Design the bearing block for a robot's arm; one block must serve left and right, 200 a year. Origin: shoulder centre; x outward along the swing axis, y sideways, z up, mm.

- Deck at z = -15.7: peg holes 4.5 at (-55, ±19); M3 threads at (-44, ±19), (-68, ±19).
- Outer bearing 28 x 7, flange 30.5 x 1.5, outer face x = -31. Inner bearing 24 x 6, flange 26.5 x 1.5, inboard face x = -56.1.
- Servo 40 x 20: lugs on x = -84, holes 49.5 x 10 about y = 10. It goes in from inboard with its coupling on, 24 across.
- At x = -44 a lead leaves the shaft and turns with it.
- A 4 mm pin at x = -26.5 reaches 25.5 from the axis. It is upright at mid-travel and must stop 69 degrees either way. The shaft's head is 34 across, and its cover, from x = -23.5 outward, 38.
- Shells leave 15.5 above the axis over the inner bearing, 20 over the outer.

On the stop, a guest puts 470 N on the pin, 1,000 N on the outer bearing and 675 N on the inner.

One piece holds bearings, servo and stops, so their positions do not depend on stacked parts. It is printed in PA12 powder, and both seats are then bored in line, 0.03 mm tight.

The stops are two posts beside the shaft's head, placed evenly about the upright pin so that the block suits either arm. Each has a groove 1 mm deep for the pin: 470 N on about 3.5 × 7 mm is 19 MPa.

While the pin presses a post down, the outer bearing lifts its seat. That seat has 5 mm of wall at the crown, and its flanks run straight down to the block's sides without a notch. The inner seat has 3.5 mm, flattened on top to clear the shell. Between the seats 9.5 mm stays open for the lead.

The weak spot is the root of the post. With sharp corners I estimate a peak of 45 MPa there, and the nylon breaks at 48, or 42 across its layers: across the layers such a post falls 7% short, and along them it has only 7% in hand. So the block is printed with y upright, which lays the layers along the posts, and a 1.5 mm fillet rounds the corners where the posts meet the outer seat's face, at x = -32.5. In bending, the handbook's stress factor is about 3 for the 0.3 mm corner that printing leaves, and about 2 for 1.5 mm. That brings my estimate down to 45 × 2/3 = 30 MPa, against 48. To give the fillet room, the seat's flanks end 2 mm above the posts. It clears the bearing's flange by over 1 mm and ends 1 mm short of the shaft's head. First units must be loaded to failure.

CAD program (CadQuery, mm):

```python
"""Shoulder housing; it is printed with y upright, so that the layers run along its posts."""

import math
import cadquery as cq

SWING_BACK, SWING_FORWARD = 40, 90
OVERRUN = 4                             # the swing's hard stops lie this far beyond its limits
DECK_T = 4.76
SEAM = 0.3
LEAD_IN = 0.4
BEARING_GRIP = 0.03
END_PLAY = 0.3                          # along the shaft
CLEAR = {2: 2.4, 2.2: 2.5, 2.9: 3.3, 3: 3.4, 4: 4.5, 5: 5.5}
PILOT = {2.2: 1.8, 2.9: 2.4}            # for thread-forming screws, which go into nylon only
DECK_Z = 261.5
DECK_TOP = DECK_Z + DECK_T
SERVO_W, SERVO_NEAR, SERVO_FAR = 20, -10, 30
SERVO_TOP = -5
SERVO_LUG = -15
SERVO_HOLES = [(x, y) for x in (-14.75, 34.75) for y in (-5, 5)]
SERVO_MID = (SERVO_NEAR + SERVO_FAR) / 2
SERVO_WINDOW = (40.4, 20.4)
OLDHAM_D = 24
F6901, F6902 = (12, 24, 6, 26.5, 1.5, 15.8), (15, 28, 7, 30.5, 1.5, 19.2)       # static ratings 1.45 and 2.25 kN
BALL_Z = 282
CRADLE_D = 34
SWING_PIN, SWING_PIN_X, SWING_PIN_GRIP = (4, 18), -26.5, 9.5
SHAFT_SEAT = -31
SHAFT_SPAN = 25.4
SHAFT_CLIP = SHAFT_SEAT - SHAFT_SPAN
WIRE_X = -44
WIRE_GAP = 9.5
SWING_DISC_X = -69
HOUSING_W, HOUSING_FLOOR, HOUSING_WALL, HOUSING_TROUGH_D = 48, -8.5, 8, 28.5
SEAT_WALL, INNER_SEAT_TOP = 3.5, 14.5   # round each bearing; the inner seat is flattened under the shell
BUTTRESS_R = 19                         # the outer seat's crown, from which its flanks run straight down to the posts
POST_X, POST_HEEL, POST_SEAT = (-38, -24.2), -4, 1      # the swing pin ends on two posts, in seats this deep
POST_FILLET, POST_BROW = 1.5, 2         # between the posts and the outer seat's face, which stands this high over them at its sides
HAIR = 0.01                             # the fillets' cutters start this far under that face, one deeper than the other, so that no surfaces merely touch
HOUSING_PEGS, PEG = [(-55, y) for y in (-19, 19)], (4, 2)
HOUSING_SCREWS = [(x, y) for x in (WIRE_X, -68) for y in (-19, 19)]


def across(x):
    """The workplane at x on which a sketch reads y, z; it extrudes toward +x."""
    return cq.Workplane("YZ", origin=(x, 0, 0))


def seat(diameter, start, end):
    """A bore along x with a lead-in at both mouths."""
    r, c = diameter / 2, LEAD_IN
    profile = [(start, 0), (start, r + c), (start + c, r), (end - c, r), (end, r + c), (end, 0)]
    return cq.Workplane("XY").polyline(profile).close().revolve(360, (0, 0, 0), (1, 0, 0))


SWING_LUG_X = SWING_DISC_X + SERVO_LUG
SWING_HALF = (SWING_FORWARD + SWING_BACK) / 2 + OVERRUN
SWING_PIN_FOOT = CRADLE_D / 2 - SWING_PIN_GRIP

SWING_SEATS = [(F6902[1], WIRE_X + WIRE_GAP / 2, SHAFT_SEAT - F6902[4]), (F6901[1], SHAFT_CLIP + END_PLAY + F6901[4], WIRE_X - WIRE_GAP / 2)]

(_, gap, outer), bottom = SWING_SEATS[0], DECK_TOP - BALL_Z
stop, half = math.radians(SWING_HALF), HOUSING_W / 2
level = POST_SEAT - SWING_PIN[0] / 2    # of the posts' tops, from the pin's axis
apex = (level + POST_BROW) / math.sin(stop)     # the posts start as high as the seat's sides, and are then cut down to their level
post_top = apex + half / math.tan(stop)
flank = math.atan2(post_top, half) + math.acos(BUTTRESS_R / math.hypot(half, post_top))

# the base, with its pegs and the trough
base = (
    cq.Workplane("XY", origin=(0, 0, bottom))
    .moveTo((SWING_LUG_X + outer) / 2, 0)
    .rect(outer - SWING_LUG_X, HOUSING_W)
    .pushPoints(HOUSING_SCREWS)
    .circle(CLEAR[3] / 2)
    .extrude(HOUSING_FLOOR - bottom)
)
pegs = cq.Workplane("XY", origin=(0, 0, bottom)).pushPoints(HOUSING_PEGS).circle(PEG[0] / 2).extrude(-PEG[1])
body = base.union(pegs).faces("<Z").edges().chamfer(LEAD_IN)
body = body.cut(across(SWING_LUG_X).circle(HOUSING_TROUGH_D / 2).extrude(gap - SWING_LUG_X))

# the inner seat
d, start, end = SWING_SEATS[1]
r = d / 2 + SEAT_WALL
inner_seat = (
    across(start)
    .moveTo(-r, bottom)
    .lineTo(r, bottom)
    .lineTo(r, 0)
    .threePointArc((0, r), (-r, 0))
    .close()
    .extrude(end - start)
    .cut(
        cq.Workplane("YZ", origin=(start, 0, INNER_SEAT_TOP))
        .rect(HOUSING_W, half, centered=(True, False))
        .extrude(end - start)
    )
)

# the buttress ties the outer seat to the posts
crown_y, crown_z = BUTTRESS_R * math.cos(flank), BUTTRESS_R * math.sin(flank)
buttress = (
    across(gap)
    .moveTo(-half, bottom)
    .lineTo(half, bottom)
    .lineTo(half, post_top)
    .lineTo(crown_y, crown_z)
    .threePointArc((0, BUTTRESS_R), (-crown_y, crown_z))
    .lineTo(-half, post_top)
    .close()
    .extrude(outer - gap)
)

# the swing's hard stops
posts = (
    across(POST_X[0])
    .polyline([(half, bottom), (half, post_top), (0, apex), (-half, post_top), (-half, bottom)])
    .close()
    .extrude(POST_X[1] - POST_X[0])
)
heel = (
    cq.Workplane("XZ")
    .polyline([(outer, bottom), (POST_X[1], bottom), (POST_X[1], POST_HEEL)])
    .close()
    .extrude(half, both=True)
)
room = (        # for the shaft's head; its round edge leaves a fillet
    across(outer - 2 * HAIR)
    .circle(CRADLE_D / 2 + 1)
    .extrude(-outer)
    .faces("<X")
    .edges()
    .fillet(POST_FILLET)
)
posts = posts.cut(heel).cut(room)
for s in (1, -1):       # the posts' tops, with the same fillet, and the pin's seats
    top = (
        cq.Workplane("XY", origin=(outer / 2 - HAIR, s * (level + half / 2), SWING_PIN_FOOT))
        .rect(-outer, half)
        .extrude(HOUSING_W)
        .edges("|Z")
        .fillet(POST_FILLET)
    )
    pin = cq.Workplane("XY", origin=(SWING_PIN_X, 0, SWING_PIN_FOOT)).circle(SWING_PIN[0] / 2).extrude(HOUSING_W)
    for tool in (top, pin):
        posts = posts.cut(tool.rotate((0, 0, 0), (1, 0, 0), s * SWING_HALF))

# the servo's wall
wall = (
    cq.Workplane("YZ", origin=(SWING_LUG_X, SERVO_MID, bottom))
    .rect(SERVO_WINDOW[0] + 20, SERVO_W / 2 - bottom, centered=(True, False))
    .extrude(HOUSING_WALL)
)
body = body.union(inner_seat).union(buttress).union(posts).union(wall)

depth = SERVO_TOP - SERVO_LUG + 1
window = across(SWING_LUG_X).moveTo(SERVO_MID, 0).rect(SERVO_WINDOW[0] + SEAM, SERVO_WINDOW[1] + SEAM).extrude(depth)
coupling = across(SWING_LUG_X).circle(OLDHAM_D / 2 + SEAM).extrude(depth)
pilots = across(SWING_LUG_X).pushPoints(SERVO_HOLES).circle(PILOT[2.9] / 2).extrude(depth)
body = body.cut(window).cut(coupling).cut(pilots)

for d, start, end in SWING_SEATS:
    body = body.cut(seat(d - BEARING_GRIP, start, end))

result = body
```
